- Purpose: joins a robot hand to a standard tool face, so that the hand can be exchanged.
- Datum: the tool face, z = 0, hand side positive.
- Tool face to ISO 9409-1-50-4-M6: pilot recess 31.5 H7 and 6 mm deep, four M6 threads on a 50 mm circle, and a 6 mm pin on that circle standing 6 mm proud.
- The hand's palm is a block 90 × 30 mm at its foot. It has a 22 mm reamed bore, 16 deep, and in each broad side a countersunk M4 hole, 7 mm above the foot, aimed at the axis, for a screw 10 mm long. The broad sides lie parallel to the line from the axis to the pin. The palm's lid, held by four M3 screws, covers one of the M4 holes and the cables' plugs; on the left hand a camera bracket, held by two M3 screws, covers the other M4 hole.
- The palm's foot must stand on a flat face, no more than 15 mm from the tool face.
- Cables of 3.4 and 2.5 mm run through the middle.
- Loads: 3.5 kg, and 37 N m peak about the axis.
- Quantity: 200 a year, for dry indoor use.

The adapter has two centring diameters on one axis, which a lathe cuts true to each other. It is turned from 6061 bar, drilled and anodised.

Towards the arm, a 3 mm pilot enters the 31.5 mm recess. The flange is 69 mm across and 11 thick. Counterbores 6.5 mm deep sink the M6 heads by 0.5 mm, so the palm stands flat over them, and 4.5 mm of metal stays underneath. The pin passes a 6.1 mm hole.

Towards the hand, a 22 mm spigot rises 13 mm into the palm's bore. Two radial M4 threads in it, 7 mm above the flange, meet the palm's screws. They carry the twist: 37 / 0.022 = 1.7 kN on each, or about 190 MPa in a thread of 8.8 mm², which a steel screw bears.

The 12 mm cable way leaves 5 mm of wall for those threads. With the palm's own 4 mm that makes 9, so screws 10 mm long would stand 1 mm into the way, where they could chafe the cables. I therefore ask the palm's designer to list M4 × 8 instead: they end 1 mm short of the way and still hold in 4 mm of thread. The palm's holes and these threads stay as they are. To free a hand, its lid comes off first, by four screws, and on the left hand the camera bracket too, by two. Then the cables are unplugged and the two M4 screws taken out. The tool face's screws lie partly under the palm and come out only after that.

CAD program (CadQuery, mm):

```python
"""Hand adapter."""

import cadquery as cq

CLEARANCE = {2: 2.4, 2.5: 2.9, 3: 3.4, 4: 4.5, 5: 5.5, 6: 6.6, 8: 9, 10: 11}
COUNTERBORE = {3: 6.5, 4: 8, 5: 10, 6: 11, 8: 15}
SLIP = 0.04
LEAD_IN = 0.5

TOOL_D, TOOL_PILOT, TOOL_PCD, TOOL_PIN = 63, 31.5, 50, 6
ADAPTER_T, ADAPTER_SPIGOT, ADAPTER_REACH, ADAPTER_WAY = 11, 22, 13, 12


def hand_adapter_body():
    """Mates with the ISO 9409-1-50-4-M6 tool face."""
    pilot, spigot, top = (TOOL_PILOT - SLIP) / 2, (ADAPTER_SPIGOT - SLIP) / 2, ADAPTER_T + ADAPTER_REACH
    flange = (
        cq.Workplane("XY")
        .circle(TOOL_D / 2 + 3)
        .extrude(ADAPTER_T)
        .faces("<Z").edges().chamfer(0.5)
        .faces(">Z").edges().chamfer(2)
    )
    return (
        flange
        .union(cq.Workplane("XY", origin=(0, 0, -3)).circle(pilot).extrude(3 + ADAPTER_T / 2))
        .union(cq.Workplane("XY", origin=(0, 0, ADAPTER_T / 2)).circle(spigot).extrude(top - ADAPTER_T / 2))
        .cut(cq.Workplane("XY", origin=(0, 0, -4)).circle(ADAPTER_WAY / 2).extrude(top + 5))
        .faces("<Z or >Z").edges().chamfer(LEAD_IN)
    )


piece = (
    hand_adapter_body()
    .copyWorkplane(cq.Workplane("XY", origin=(0, 0, ADAPTER_T)))
    .polarArray(TOOL_PCD / 2, 45, 360, 4)
    .cboreHole(CLEARANCE[6], COUNTERBORE[6], 6.5)
    .pushPoints([(TOOL_PCD / 2, 0)])
    .hole(TOOL_PIN + 0.1)
)

# radial screws
screws = (
    cq.Workplane("XZ", origin=(0, 0, ADAPTER_T + 7))
    .circle(4 / 2)
    .extrude(ADAPTER_SPIGOT / 2 + 0.5, both=True)
)

result = piece.cut(screws)
```
